Background: a toy robot's left arm is a moulding with an open inner side at the upper arm. This part closes it and connects it to the shoulder. Datum: shoulder axis, distances outward from the torso's shoulder face.

- The arm's joint face lies 6.6 mm out. Its outline is 8.7 mm in radius round the shoulder and runs to an elbow barrel, 10.2 mm across, 24.3 mm forward and 7.9 mm down.
- A tongue on the arm stands 1.8 mm proud of that face, 2 mm inside the outline, from the elbow back to 11 mm forward of the axis.
- Shoulder peg: 6 mm round with two flats 4.6 mm apart, ending 5.3 mm out. It must turn with the arm.
- A 2.3 mm screw runs through into the peg.
- Friction to overcome when posing: about 30 mN m.
- Joined permanently; 100,000 a year.

The arm's outline fixes the shape of the edge, so the work is in the shoulder. The body is 3.3 mm thick with a bevelled inner edge. From it a boss, 12 to 13 mm across, reaches in to the torso.

The boss holds a socket with two flats, 0.16 mm wider than the peg's and 5.4 mm deep, with a lead-in so that the arm finds the peg. The flats carry the 30 mN m, and the screw only has to hold the arm on. It passes through a 2.5 mm hole.

A solid boss would be over 3 mm thick round the socket and would sink. A ring groove, 4.8 mm deep from the joint side, leaves 1.2 to 1.9 mm of wall round the socket. Between the groove and the tongue's pocket the body stays solid, 3.3 mm thick and at least 5.5 mm wide, and can still sink a little, on the joint face or on the face toward the torso. A recess in the joint face there, 1.9 mm deep like the pocket and 1.2 mm clear of it and of the groove, would leave a floor of 1.4 mm and should be added.

The pocket for the tongue has 0.1 mm of play for cement. ABS matches the arm and bonds to it, and the part moulds without a slide.

CAD program (build123d, mm):

```python
"""Left arm cover. The x axis is the shoulder axis and runs outward from the robot's middle, so the torso's shoulder face lies at x = 39.2.
Forward is -y and up is +z."""

from math import radians, tan
from build123d import *

DRAFT, SLIM_DRAFT = 1, 0.6  # degrees; the slim one on ribs, bores and faces that fit
GAP = 0.1  # between shells
X = Vector(1, 0, 0)
CLEAR = 2.5
SHOULDER_X = 39.2
ARM_X, ARM_T, ARM_R = 45.8, 6.6, 8.7
ELBOW = (-24.3, -7.9)
ELBOW_R = 5.1
TONGUE_END = -11
PEG_D = 6
PEG_FLATS = 4.6
PEG_END = 44.5


def box(x0, x1, y0, y1, z0, z1):
    (x0, x1), (y0, y1), (z0, z1) = sorted((x0, x1)), sorted((y0, y1)), sorted((z0, z1))
    return Solid.make_box(x1 - x0, y1 - y0, z1 - z0, Plane((x0, y0, z0)))


def peg(at, way, d, length, draft=SLIM_DRAFT):
    """A boss or a hole, d across at its start, which narrows by the draft; a negative draft widens it."""
    if not draft:
        return Solid.make_cylinder(d / 2, length, Plane(at, z_dir=way))
    return Solid.make_cone(d / 2, d / 2 - length * tan(radians(draft)), length, Plane(at, z_dir=way))


def turned(at, way, profile):
    """A solid of revolution from corners (radius, height); a corner of four numbers is reached on an arc through the last two."""
    plane = Plane(at, z_dir=way)
    spot = lambda r, h: plane.from_local_coords((r, 0, h))
    edges = [Edge.make_three_point_arc(spot(*a[:2]), spot(*b[2:]), spot(*b[:2])) if len(b) > 2 else Edge.make_line(spot(*a[:2]), spot(*b))
             for a, b in zip(profile, [*profile[1:], profile[0]])]
    return Solid.revolve(Face(Wire(edges)), 360, Axis(at, way))


def at_x(x):
    return Plane.YZ.offset(x)


def upper_arm_outline(inset=0.0):
    top, bottom = (Vector(ARM_R, 0).rotate(Axis.Z, a) for a in (128, -77))
    with BuildSketch(at_x(ARM_X)) as outline:
        with BuildLine():
            ThreePointArc(top, (-13, 1.5), (ELBOW[0] - 1, -4.6))
            Line((ELBOW[0] - 1, -4.6), (ELBOW[0] - 1, -11.6))
            ThreePointArc((ELBOW[0] - 1, -11.6), (-10.2, -10.9), bottom)
            ThreePointArc(bottom, (ARM_R, 0), top)
        make_face()
        if inset:
            offset(amount=-inset, kind=Kind.INTERSECTION)
    return outline.sketch


def upper_arm_half(way):
    """The outer (1) or inner (-1) half of the upper arm, bevelled."""
    with BuildPart() as half:
        extrude(upper_arm_outline(), amount=ARM_T / 2, dir=way * X)
        chamfer(half.faces().sort_by(Axis.X)[-1 if way > 0 else 0].edges(), 1.9)
    return half.part


def tongue(grow):
    """The tongue on the inner face of the upper arm, grown into its pocket in the cover."""
    with BuildPart() as part:
        extrude(upper_arm_outline(2 - grow), amount=1.8 + grow, dir=-X)
        add(box(0, 60, TONGUE_END + grow, 20, -20, 20), mode=Mode.SUBTRACT)
    return part.part


def peg_key(plane, grow):
    with BuildSketch(plane) as key:
        Circle(PEG_D / 2 + grow)
        Rectangle(PEG_D + 2, PEG_FLATS + 2 * grow, mode=Mode.INTERSECT)
    return key.sketch


face = SHOULDER_X + 0.02
with BuildPart() as cover:
    add(upper_arm_half(-1))
    add(tongue(GAP), mode=Mode.SUBTRACT)
    add(peg((ARM_X, *ELBOW), -X, 2 * ELBOW_R + 0.3, 4, -DRAFT), mode=Mode.SUBTRACT)
    add(turned((0, 0, 0), X, [(0, face), (6, face), (6.45, face + 0.5), (6.5, ARM_X - 2.5), (0, ARM_X - 2.5)]))
    extrude(peg_key(at_x(face), 0.08), amount=PEG_END + 0.1 - face, taper=SLIM_DRAFT, mode=Mode.SUBTRACT)
    extrude(peg_key(at_x(face), 0.48), amount=0.5, taper=42, mode=Mode.SUBTRACT)
    add(turned((0, 0, 0), X, [(4.3, ARM_X - 4.8), (5.3, ARM_X - 4.8), (5.4, ARM_X), (4.2, ARM_X)]), mode=Mode.SUBTRACT)
    add(peg((ARM_X, 0, 0), -X, CLEAR, 2, 0), mode=Mode.SUBTRACT)

result = cover.part
```
